This ring is one of two identical running faces in a thrust bearing; one turns with a shaft shoulder, the other rests on a fixed seat. Measured from the shaft axis, it goes over a 12 h8 shaft (11.973 to 12.000 mm), which centres it, and lies in a 26 mm recess. Sixteen hardened steel rollers, 2 mm in diameter with 4.5 mm of effective contact, roll on it between 13.9 and 24.1 mm diameter. The space from rollers to backing is 1.0 mm.

Each roller presses with up to 1,813 N. The backing is flat, unhardened steel from 13 to 25 mm diameter and may see at most 350 MPa locally. Fitters must not be able to put the ring in the wrong way up. It runs in oil or grease at -20 to 120 °C, and a million are needed a year.

Since either face may meet the rollers, I make a plain flat ring with no lip or mark and finish both sides alike. It fills the 1.0 mm space. That thickness spreads a line load of 1,813 / 4.5 = 403 N/mm to roughly 2 × 403 / (π × 1.0) = 257 MPa on the soft backing.

Line contact at this load needs a hard raceway, so the material is O1 tool steel, hardened through to about 60 HRC. Tempering for that hardness is done well above 120 °C.

A compound die cuts bore and rim in one stroke, which keeps them concentric. The bore is 12.15 mm and the rim 25.8 mm. On the smallest shaft the ring can shift 0.089 mm, just less than its 0.1 mm gap to the recess. Grinding after hardening makes the faces flat, and tumbling rounds all four edges to 0.1 mm. The flat face still runs from 12.35 to 25.6 mm diameter, well past the roller track on both sides.

The part in FreeCAD (millimetres):

```python
"""Washer."""

import FreeCAD as App
import Part
from FreeCAD import Vector

WASHER_BORE = 12.15  # clears the shaft after punching and hardening
WASHER_OD = 25.8
WASHER_T = 1.0
WASHER_EDGE = 0.1

# upper half, with its two top rims rounded
half = Part.makeCylinder(WASHER_OD / 2, WASHER_T / 2).cut(
    Part.makeCylinder(WASHER_BORE / 2, WASHER_T / 2)
)
rims = [e for e in half.Edges if e.BoundBox.ZMin > WASHER_T / 4]
half = half.makeFillet(WASHER_EDGE, rims)

result = half.fuse(half.mirror(Vector(0, 0, 0), Vector(0, 0, 1)))
Part.show(result)
```
